This part is the tilting middle of a drone's spray lance. It joins two poles and a water valve on one straight line. Sizes are in mm from the tilt pivot, which lies on that line.

- It swings between two flat plates whose inner faces are 74 apart, and is clamped against them.
- On each side it offers a fixed M6 thread at the pivot and another 95 ahead of it, for a screw and a hand knob.
- Each pole is held in a plastic clamp centred 83 ahead or behind, 70 long, with a flat base 20 below the line. Four M4 bolts go through it, at ±21 across and ±27 along.
- The valve's base is also 20 below, with M4 threads 16 ahead and behind.
- The hose pulls down with 50 N, 604 ahead of the pivot.
- Wet; 1,000 a year.

Everything sits on a floor 20 mm below the line, and the pivots need two upright faces 74 mm apart. That is a channel, so I bend it from one 3 mm blank, 236 mm long. This covers both clamps, whose outer ends are 118 mm from the pivot.

The walls rise to 13 mm above the line, which leaves 8.6 mm of metal over the nut holes. Pressed-in M6 nuts give fixed threads in thin sheet. Their 8.7 mm holes are drilled in line after bending, so pivot and knob axes run true.

The hose bends the channel most at the knobs, with 50 × 509 = 25 N m. With both nut holes taken out, that is about 17 MPa, against a yield near 190 MPa. 5052-H32 takes the 3 mm inside bend radius without cracking, where 6061-T6 might not. Ten 4.5 mm holes in the floor take the bolts of clamps and valve.

The model, in CadQuery:

```python
"""Cradle."""

import cadquery as cq

CLEAR = {3: 3.4, 4: 4.5, 5: 5.5, 6: 6.6}  # clearance holes, ISO 273
CLINCH_NUTS = {5: (6.4, 8.7, 2), 6: (8.7, 11, 4)}  # hole, body, height
SIDES = (1, -1)
VALVE_SCREWS = [(0, 16), (0, -16)]
CRADLE_T, CRADLE_W, CRADLE_L, CRADLE_FLOOR, CRADLE_TOP = 3, 74, 236, -20, 13
SADDLE_Y = 83
SADDLE_SCREWS = [(x, y) for x in (-21, 21) for y in (-27, 27)]
LOCK_R = 95


def both_sides(half):
    return [*half, *[(-x, y) for x, y in reversed(half) if x]]


CRADLE_SCREWS = [(x, s * SADDLE_Y + y) for s in SIDES for x, y in SADDLE_SCREWS]
CRADLE_NUTS = [(0, 0), (-LOCK_R, 0)]

t, x, floor = CRADLE_T, CRADLE_W / 2, CRADLE_FLOOR
part = (
    cq.Workplane("XZ")
    .polyline(both_sides([(x, floor - t), (x, CRADLE_TOP), (x - t, CRADLE_TOP), (x - t, floor)]))
    .close()
    .extrude(CRADLE_L / 2, both=True)
)
part = part.edges("|Y").edges(">>Z[1]").fillet(t)
part = part.faces("<Z").edges("|Y").fillet(2 * t)

screws = (
    cq.Workplane("XY", origin=(0, 0, floor - t))
    .pushPoints(CRADLE_SCREWS + VALVE_SCREWS)
    .circle(CLEAR[4] / 2)
    .extrude(t)
)
nuts = cq.Workplane("YZ").pushPoints(CRADLE_NUTS).circle(CLINCH_NUTS[6][0] / 2).extrude(x, both=True)

result = part.cut(screws).cut(nuts)
```
